- Yearly need: 600.
- Fills the gap at the back of a robot arm's plinth cover, and leaves the way free for the controller's plug.
- Datum: the arm's axis at counter level; +y is the back.
- Cover: outside 180 square and 37 high, 1.5° draft, Ø106 hole round the arm. Its rear gap is 102 wide at z = 38, with sides that lean 3° and widen downwards. The cover is lowered on after the hatch.
- Mounting plate: 173 square, top at z = 9.5, with two Ø9.6 through holes at x = ±45, y = 70.
- Foot flange: reaches y = 59.
- Socket: faces back at x = 0, y = 48.5, z = 23.5. The plug is up to 20 across and is tightened with two fingers.
- Fitted and removed without tools; wet wiping, no load.

The hatch has to stand by itself until the cover comes down. Two ribs, 26 long and 1.3 thick, rest on the plate 3 mm behind the foot's flange. A peg under each drops 4 mm into the plate's holes.

It is moulded in ABS to the cover's outline, with a 2.5 wall, so the two read as one surface. Its sides lean 3° and leave 0.2 to the cover, which they guide down. Being wider at the bottom, the hatch can't be lifted out past the cover, but it isn't held tight: it can rise 3.8 (0.2 / tan 3°) before the sides meet, which leaves the pegs only 0.2 deep in their holes.

The notch in the back wall is 66 wide at the counter and 60 at its top, 34.3 up. Beside a plug of 20 that leaves at least 20 on each side for a finger. The top deck runs on over the notch and reaches forward to y = 20, round the arm.

The model, in CadQuery:

```python
"""Plinth hatch. Closes the cover behind the foot. It stands on two ribs, whose pegs drop into the plate, and its leaning edges guide the cover down"""

import math
import cadquery as cq

PLINTH, PLINTH_HIGH, PLINTH_CORNER, PLINTH_EDGE, PLINTH_HOLE, PLINTH_GAP = 180, 37, 12, 4, 106, 0.5
PLINTH_WALL = 2.5
PLINTH_DRAFT = 1.5
PLINTH_NOTCH = 66
PLINTH_RIB = 1.3
HATCH, HATCH_GAP, HATCH_TIP, HATCH_RIB, HATCH_PEG = 102, 0.2, 20, 26, 9
SHUT_OFF = 3  # lean of the edges between cover and hatch, along which their moulds shut steel on steel
HATCH_PEGS = [(side * PLINTH / 4, 70) for side in (1, -1)]
PLATE_THICK = 9.53


def tan(angle):
    return math.tan(math.radians(angle))


def plinth_body(inset=0):
    size = PLINTH - 2 * inset
    outline = cq.Sketch().rect(size, size).vertices().fillet(PLINTH_CORNER - inset)
    return (
        cq.Workplane("XY", origin=(0, 0, PLINTH_GAP))
        .placeSketch(outline)
        .extrude(PLINTH_HIGH - PLINTH_GAP - inset, taper=PLINTH_DRAFT)
        .faces(">Z")
        .edges()
        .fillet(PLINTH_EDGE - inset)
    )


def plinth_notch():
    """Way for the controller's plug and the two fingers that tighten it, in the back wall"""
    high = PLINTH_HIGH - PLINTH_WALL - 0.2
    bottom = PLINTH_NOTCH / 2
    top = bottom - high * tan(5)
    return (
        cq.Workplane("XZ", origin=(0, PLINTH / 2, 0))
        .polyline([(-bottom, 0), (bottom, 0), (top, high), (-top, high)])
        .close()
        .extrude(8, both=True)
    )


def plinth_hole():
    deep = PLINTH_WALL + 1
    radius = PLINTH_HOLE / 2
    return cq.Workplane(
        obj=cq.Solid.makeCone(radius - deep * tan(3), radius, deep, cq.Vector(0, 0, PLINTH_HIGH - deep))
    )


def hatch_zone(width, start):
    """The strip from the foot to the back that the hatch takes, with draft"""
    high = PLINTH_HIGH + 1
    top = width / 2
    bottom = top + tan(SHUT_OFF) * high
    return (
        cq.Workplane("XZ", origin=(0, start, 0))
        .polyline([(-bottom, 0), (bottom, 0), (top, high), (-top, high)])
        .close()
        .extrude(-PLINTH)
    )


def plinth_shell():
    return plinth_body().cut(plinth_body(PLINTH_WALL)).cut(plinth_hole())


hatch = (
    plinth_shell()
    .intersect(hatch_zone(HATCH - 2 * HATCH_GAP, HATCH_TIP))
    .cut(plinth_notch())
)

rib_high = PLINTH_HIGH - PLATE_THICK - 2
rib_draft = 2 * rib_high * tan(0.6)
peg_high = 4
peg_draft = 2 * peg_high * tan(0.6)

for x, y in HATCH_PEGS:
    rib = (
        cq.Workplane("XY", origin=(x, PLINTH / 2 - 2 - HATCH_RIB / 2, PLATE_THICK))
        .rect(PLINTH_RIB, HATCH_RIB)
        .workplane(offset=rib_high)
        .rect(PLINTH_RIB + rib_draft, HATCH_RIB + rib_draft)
        .loft(ruled=True)
    )
    peg = (
        cq.Workplane("XY", origin=(x, y, PLATE_THICK - peg_high))
        .rect(PLINTH_RIB - peg_draft, HATCH_PEG - peg_draft)
        .workplane(offset=peg_high)
        .rect(PLINTH_RIB, HATCH_PEG)
        .loft(ruled=True)
    )
    hatch = hatch.union(rib).union(peg)

result = hatch
```
